To take off a prosthetic hand, the wearer presses a small latch button and pushes it round the wrist by 35°, with about 30 N of thumb force. This part carries that button and turns the lock inside.

It turns on a steel cage, 34.92 mm outside, between two fixed faces at x = 0 and x = 10. The forearm's rim behind it is 62 mm across, and the button must move clear of it. The latch pin is a 3 mm shoulder screw on a radius at x = 3.2. Its button, 10 mm across, rests with its underside at a radius of 33.6 mm and needs 2 mm of travel to a firm stop. A spring of 4.3 mm outside diameter pushes it out from a floor at a radius of 24 mm.

An M3 set screw at x = 2.4, 90° before the latch, drives the lock. Sweat and rain; 150 a year.

A ring with one long tab is mostly milling work. 6061-T6 is enough for a thumb's push, and it is anodised against sweat.

The ring is 43 mm across and 9.6 mm thick, which leaves 0.2 mm at each fixed face. The bore is 35 mm, with small chamfers that lead it onto the cage.

The tab is 12 mm wide, a little wider than the button, and ends at a radius of 31.6 mm. That is 0.6 mm past the forearm's rim, so the pressed button clears it, and the tab's end is also the button's stop after 2 mm. Radii of 5.2 mm at its root spread the push into the ring, and its outer corners are rounded for the thumb.

A 4.5 mm well goes in from the tab's end to a radius of 24 mm and houses the spring. A 3.1 mm hole goes on from there for the pin. The set screw has a tapped M3 hole through the ring's wall, a quarter turn away.

The part in CadQuery (millimetres):

```python
"""Release ring. Its z is the x of the text above, along the forearm's axis and from the same zero.

Its tab, along the program's +x, reaches out past the forearm's rim and carries the latch.
"""

import cadquery as cq

CAGE_D = 35
GUIDE_D = 3
RELEASE_D = 43
RELEASE_X = 2.4
RELEASE_TAB = (31.6, 12)
LATCH_X = 3.2
LATCH_WELL = 4.5
LATCH_FLOOR = 24
PLATE_X = 10

GUIDE_HOLE = GUIDE_D + 0.1
RELEASE_LOW, RELEASE_HIGH, RELEASE_LEAD_IN = 0.2, PLATE_X - 0.2, 0.4

plan = cq.Workplane("XY", origin=(0, 0, RELEASE_LOW))
tab = plan.center(RELEASE_TAB[0] / 2, 0).rect(*RELEASE_TAB).extrude(RELEASE_HIGH - RELEASE_LOW)

ring = (
    plan.circle(RELEASE_D / 2)
    .extrude(RELEASE_HIGH - RELEASE_LOW)
    .union(tab)
)
ring = ring.edges("|Z").edges("<X").fillet(5.2)
ring = ring.edges("|Z").edges(">X").fillet(1.5)

ring = ring.cut(cq.Workplane("XY").circle(CAGE_D / 2).extrude(PLATE_X))
ring = (
    ring.edges("%CIRCLE")
    .edges(cq.selectors.RadiusNthSelector(-2))
    .chamfer(RELEASE_LEAD_IN)
)

ring = (
    ring.copyWorkplane(cq.Workplane("XZ", origin=(0, -RELEASE_D / 2, RELEASE_X)))
    .hole(2 * 1.5, 6)
    .copyWorkplane(cq.Workplane("YZ", origin=(RELEASE_TAB[0], 0, LATCH_X)))
    .cboreHole(GUIDE_HOLE, LATCH_WELL, RELEASE_TAB[0] - LATCH_FLOOR, RELEASE_TAB[0])
)

result = ring
```
